We need 400 a year of the hinge piece that holds a float's folding arm. Datum: hinge axis, x outboard, z up. The arm is a 22 mm tube whose tail reaches x -16. It swings from level to 66° down and is locked in both positions by a 6 mm pin, which passes through the tube 25 mm from the hinge. The hinge is a shoulder screw of 8 mm; screw and pin both have 35 mm of grip. The part stands on a metal frame at z -11, which ends at x -11 and has two M6 countersunk screws coming up at x -45 and -30, 12 mm proud. Below the frame, outboard of its edge, there is free space. A careless lift of the outer hull brings 22 N m about the hinge and 72 N m about the tube's axis. River water, and a compass nearby.

Two lock positions on one pin mean three holes that must line up through both cheeks, so I mill the fork from solid 6061-T6 and bore it before the slot is cut. The upper pin hole is 25 mm out on the tube's axis. The folded one lies at 66° on the same radius, in a lug that hangs outboard of the frame's edge.

The fork is 34.5 mm wide, just inside the 35 mm grip. The slot is 22.5 mm, which leaves the tube 0.25 mm a side and two cheeks of 6 mm. The twist puts 72 / 0.0285 = 2.5 kN on each cheek; on the 5.5 x 8 mm of pivot hole inside the countersink that is 57 MPa. The slot ends at x -22, because the tail's corner swings on a radius of 19.4 mm. Behind it the block stays solid for two M6 threads 14 mm deep. Small countersinks lead pin and screw in.

The part in OpenSCAD (millimetres):

```openscad
// Root fork.

$fn = 96;
eps = 0.01;

ARM_D = 22;
HINGE_X = 113;
PIN_X = 138;
PIVOT_D = 8;
PIN_D = 6;
PLAY = 0.1;
// from the hinge's axis
FORK_W = 34.5;
FORK_SLOT = 22.5;
FORK_REACH = 51;
FORK_TOP = 13;
FORK_ROOT = -53;
FORK_SLOT_END = -22;
FORK_SLOT_R = 6.5;
FORK_SCREW_X = [-45, -30];
FORK_THREAD = 14;
FORK_LEAD_IN = 0.5;
// a lug under each cheek takes the lock pin when the arm is folded
FORK_LUG_R = 8.5;
FORK_FILLET = 7;
FOLD_LOCK = 66;
M6 = 6;
M6_DRILL = 5;
TAP_RUN_OUT = 4;

PIN_ARM = PIN_X - HINGE_X;
PIN_HOLE = PIN_D + PLAY;
PIVOT_HOLE = PIVOT_D + PLAY;
FORK_LOW = -ARM_D / 2;
FOLDED_PIN = [PIN_ARM * cos(FOLD_LOCK), -PIN_ARM * sin(FOLD_LOCK)];
FORK_HOLES = [[[0, 0], PIVOT_HOLE], [[PIN_ARM, 0], PIN_HOLE], [FOLDED_PIN, PIN_HOLE]];
FORK_LUG_LOW = floor(FOLDED_PIN[1] - FORK_LUG_R);
NOSE_R = 8;
ROOT_R = 1;

// The fork from the side: x outboard from the hinge's axis, y up.
module fork_profile() {
    offset(r = -FORK_FILLET) offset(delta = FORK_FILLET) {
        hull() {
            for (y = [FORK_LOW + NOSE_R, FORK_TOP - NOSE_R])
                translate([FORK_REACH - NOSE_R, y]) circle(NOSE_R);
            for (y = [FORK_LOW + ROOT_R, FORK_TOP - ROOT_R])
                translate([FORK_ROOT + ROOT_R, y]) circle(ROOT_R);
        }
        translate(FOLDED_PIN) {
            circle(FORK_LUG_R);
            translate([-FORK_LUG_R, 0]) square([2 * FORK_LUG_R, -FOLDED_PIN[1]]);
        }
    }
}

// A hole through both cheeks, with a lead-in at each outer face.
module cheek_hole(d) {
    rotate([90, 0, 0]) {
        cylinder(h = FORK_W + 2 * eps, d = d, center = true);
        for (side = [0, 1])
            mirror([0, 0, side])
                translate([0, 0, FORK_W / 2 - FORK_LEAD_IN - eps])
                    cylinder(h = FORK_LEAD_IN + 2 * eps, r1 = d / 2 - eps, r2 = d / 2 + FORK_LEAD_IN + eps);
    }
}

module slot() {
    linear_extrude(2 * (1 - FORK_LUG_LOW), center = true)
        offset(r = FORK_SLOT_R) offset(delta = -FORK_SLOT_R)
            translate([FORK_SLOT_END, -FORK_SLOT / 2]) square([100, FORK_SLOT]);
}

module screw_hole() {
    translate([0, 0, -eps]) {
        cylinder(h = FORK_THREAD + eps, d = M6);
        cylinder(h = FORK_THREAD + TAP_RUN_OUT + eps, d = M6_DRILL);
    }
}

difference() {
    rotate([90, 0, 0]) linear_extrude(FORK_W, center = true) fork_profile();
    for (hole = FORK_HOLES)
        translate([hole[0][0], 0, hole[0][1]]) cheek_hole(hole[1]);
    slot();
    for (x = FORK_SCREW_X)
        translate([x, 0, FORK_LOW]) screw_hole();
}
```
